Two flanges in a robot's forearm need joining, with room for a pair of circuit boards and their leads between them. Each flange has a spigot 67.9 mm across and 14 mm long, pointing at the other flange; the shoulders behind the spigots are 91 mm apart. The flanges are bored 62 mm, and that passage has to stay open all the way.

Each flange is bolted to the next link by six M3 cap screws on a 78.6 mm circle. Their heads, 5.5 mm across, sit on the shoulder's side, so they stand round your part and must be reachable from outside.

Peak loads are 72 N m of bending and 70 N m of twist. It works outdoors and gets knocked. Twenty a year.

The spigots and the screw heads leave a narrow band. The bore is 68 mm, a 0.05 mm gap round the spigots for epoxy. The heads start at 39.3 - 2.75 = 36.55 mm radius, so a 72 mm outside clears them by 0.55 mm. That gives a 2 mm wall.

It is plenty: the section modulus is 7,490 mm³, so 72 N m makes 9.6 MPa. In the bond, 70 N m over 14 mm of length at 34 mm radius makes 0.7 MPa of shear.

I take 6061-T6 tube, turned to size and cut to 91 mm so that both ends meet the shoulders. The bore has a 0.5 mm chamfer at each end to lead the spigots in. The outside is anodised black.

The part in build123d (millimetres):

```python
"""Forearm tube."""

from math import hypot
from build123d import *

FOREARM = 315
LEAD = 0.5  # lead-in chamfer
HUB_BACK = 13
CUP = {False: 21.5, True: 8.5}  # flexspline depth: standard, and short for the wrist
SPLINE_W = 6.5
MOTOR_60 = {False: (60, 13, 4, 43, 33, 14), True: (60, 10, 4, 43, 33, 11)}  # diameter, stack, end winding, stator bore, rotor bore, rotor length
REAR_FACE = 31
SOCKET_L = 8
TUBE_OD = 72
TUBE_ID = 68
FOREARM_ROLL_AT = 74
COLLAR_T = 6
FLANGE_T = 4
YOKE_FAR = 56


def turn(*corners):
    """Revolves (radius, z) corners about Z; a third number chamfers that corner."""
    points = []
    for k, (r, z, *cut) in enumerate(corners):
        for other in (corners[k - 1], corners[(k + 1) % len(corners)]) if cut else ():
            share = cut[0] / hypot(other[0] - r, other[1] - z)
            points.append((r + (other[0] - r) * share, 0, z + (other[1] - z) * share))
        if not cut:
            points.append((r, 0, z))
    revolve(Face(Wire.make_polygon(points)), Axis.Z)


def spline_back(short=False):
    return -(HUB_BACK + CUP[short] + SPLINE_W)


def shorter(short):
    """What the wrist's shorter motor saves behind the circular spline."""
    return MOTOR_60[False][1] - MOTOR_60[short][1]


def module_length(short=False):
    return REAR_FACE - shorter(short) + SOCKET_L - spline_back(short)


def black_tube(length):
    turn((TUBE_ID / 2, 0, LEAD), (TUBE_OD / 2, 0, 0.3), (TUBE_OD / 2, length, 0.3), (TUBE_ID / 2, length, LEAD))


with BuildPart() as tube:
    black_tube(FOREARM - YOKE_FAR - FOREARM_ROLL_AT - module_length() - COLLAR_T - 2 * FLANGE_T)

result = tube.part
```
